The middle segment of a robot finger, between the root and the tip. Datum: its joint with the root; x to the tip, y to the back of the finger.

- Joints at x = 0 and x = 33, each in a flanged ball bearing 8 mm across and 4 mm long, with a 9.5 mm flange that seats on the segment's outer face.
- At each joint a 12 mm thrust collar faces the inner side, 3.85 mm below that flange seat; the collar's own height is held to ±0.02 mm. It needs 0.05 mm of play; 0.01 to 0.10 mm is allowed.
- A driving link turns on a shoulder screw with a 4 mm long M2 thread at (-12, -1.5), on the outer face.
- An M2 screw and nut at (21, 0) stop the tip from bending backward.
- Load: 5 N hung at mid-length; at stall the links tilt each joint with 0.7 N m.
- Room: fixed parts come within 23 mm of the first joint, from behind it (-x) and from the finger's front (-y).
- Indoors, dry. 800 a year.

The segment needs pressed bearings, a small thread and a face that a collar can rub on. Acetal suits all three. It is cut by laser from 4 mm sheet, and the holes are finished in a jig.

The bearing seats are 7.94 mm, a 0.06 mm press. The outline leaves at least 2.5 mm of wall round each seat. The link's screw goes into a brass insert in a 3 mm hole, because an M2 thread cut in acetal would wear.

Sheet thickness varies by more than the play allowed at the collars. So a 15 mm land is milled at each joint on the inner side, nominally 0.2 mm deep, and gauged at 3.8 ±0.02 mm from the outer face. The bearing flange seats on that same face, so the sheet's thickness drops out. The collar's ±0.02 mm adds to the land's ±0.02 mm, so the play runs from 0.01 to 0.09 mm, which is within the limits. With ±0.03 mm on the land it could run from 0 to 0.10 mm and fall 0.01 mm short of the least allowed.

The stop screw has a 2.4 mm hole. The front edge is hollow and the back gently rounded, with about 12 mm of width left near the stop.

The model, in CadQuery:

```python
"""Finger middle."""

from math import asin, atan2, cos, degrees, dist, radians, sin
import cadquery as cq

T = 4  # black acetal sheet, gauged to 0.15 either way
M3 = 3
M2 = 2
M2_HOLE = 2.4
INSERT_HOLES = {M3: 4, M2: 3}  # for heat-set inserts in acetal; here the M2 one takes the link's screw
PIVOT_SEAT = 7.94
MIDDLE_L = 33
MIDDLE_LUG = (-12, -1.5)
STOP_R = 12  # the screw that keeps the tip from bending backward
LAND_D, LAND_DEPTH = 15, 0.2  # a middle segment's thrust lands, milled to 3.8 from its outer face, 0.02 either way, whatever the sheet measures


def polar(r, angle, origin=(0, 0)):
    return origin[0] + r * cos(radians(angle)), origin[1] + r * sin(radians(angle))


def heading(a, b):
    return degrees(atan2(b[1] - a[1], b[0] - a[0]))


def contour(*rounds):
    """A wire bounded by rounds (x, y, radius) and their tangents, anticlockwise; a negative radius is hollow."""
    pairs = zip(rounds, rounds[1:] + rounds[:1])
    normals = [heading(a, b) + degrees(asin((a[2] - b[2]) / dist(a[:2], b[:2]))) - 90 for a, b in pairs]
    last = rounds[-1]
    wire = cq.Workplane("XY").moveTo(*polar(last[2], normals[-1], last))
    for k, (x, y, r) in enumerate(rounds):
        start, end = normals[k - 1], normals[k]
        turn = (end - start) % 360 - (360 if r < 0 else 0)
        wire = wire.lineTo(*polar(r, start, (x, y))).threePointArc(
            polar(r, start + turn / 2, (x, y)), polar(r, end, (x, y))
        )
    return wire.close()


def middle_segment(outline, length, lug, screw):
    pivots = [(0, 0), (length, 0)]
    return (
        outline
        .pushPoints(pivots).circle(PIVOT_SEAT / 2)
        .pushPoints([lug]).circle(INSERT_HOLES[screw] / 2)
        .pushPoints([(length - STOP_R, 0)]).circle(M2_HOLE / 2)
        .extrude(T)
        .pushPoints(pivots).circle(LAND_D / 2)
        .cutBlind(LAND_DEPTH)
    )


outline = contour((*MIDDLE_LUG, 4), (0, 0, 7.3), (24, -16.8, -12), (MIDDLE_L, 0, 6.5), (10, -32, 40))

result = middle_segment(outline, MIDDLE_L, MIDDLE_LUG, M2)
```
